Two ball bearings and the rings between them are held on a hollow stainless shaft by this nut, which turns with the shaft at up to 600 rpm and carries little besides its own clamping force. With the lower bearing's underside as datum, the shaft has an M20 x 0.5 thread from 0.5 to 3.8 mm below it. The bearing's inner ring is 22.2 mm outside and its fixed outer ring 25 mm inside; a fixed ring of 24.2 mm bore surrounds the nut, and dust or grease should not pass between them. Only the underside can be reached with a tool, and 300 heads are built a year.

The nut may touch the inner ring only. Its top therefore ends in a step 22 mm across and 0.4 mm high, which keeps the wider body off the bearing's fixed seal.

Below the step it is 23.6 mm across. That leaves 0.3 mm to the fixed ring, a narrow gap that holds back dust without rubbing.

Brass is chosen because a fine stainless thread in stainless tends to seize. The nut is 3.5 mm thick, which covers nearly all of the shaft's short thread. Bearing face and thread are turned in one chucking, so that the nut presses evenly and does not bend the shaft. Thread lock, which the spanner can break again, keeps it from working loose. A slot 1.6 mm wide and 0.8 mm deep across the underside takes a ring spanner.

CAD program (CadQuery, mm):

```python
"""Ring nut. Clamps both inner rings and all that lies between them.

Heights count from the nut's underside; the lower bearing's underside lies at 3.5.
"""

import cadquery as cq

LEAD_IN = 0.3
BEARING_BORE = 20
RING_BORE = 24.2
ABUTMENT_D = 22
ABUTMENT_T = 0.4
NUT_D, NUT_T = RING_BORE - 0.6, 3.5  # runs close in the fixed ring as a gap seal
KEY_SLOT_W, KEY_SLOT_DEPTH = 1.6, 0.8  # for a ring spanner


def key_slots(length):
    """A slot across a ring's face for its spanner."""
    return cq.Workplane("XY").box(length, KEY_SLOT_W, KEY_SLOT_DEPTH, centered=(True, True, False))


def ring_nut_profile():
    r, step = NUT_D / 2, NUT_T - ABUTMENT_T
    return [(BEARING_BORE / 2, 0), (r - LEAD_IN, 0), (r, LEAD_IN), (r, step), (ABUTMENT_D / 2, step), (ABUTMENT_D / 2, NUT_T), (BEARING_BORE / 2, NUT_T)]


nut = (
    cq.Workplane("XZ")
    .polyline(ring_nut_profile())
    .close()
    .revolve(360, (0, 0, 0), (0, 1, 0))
    .cut(key_slots(NUT_D + 1))
)

result = nut
```
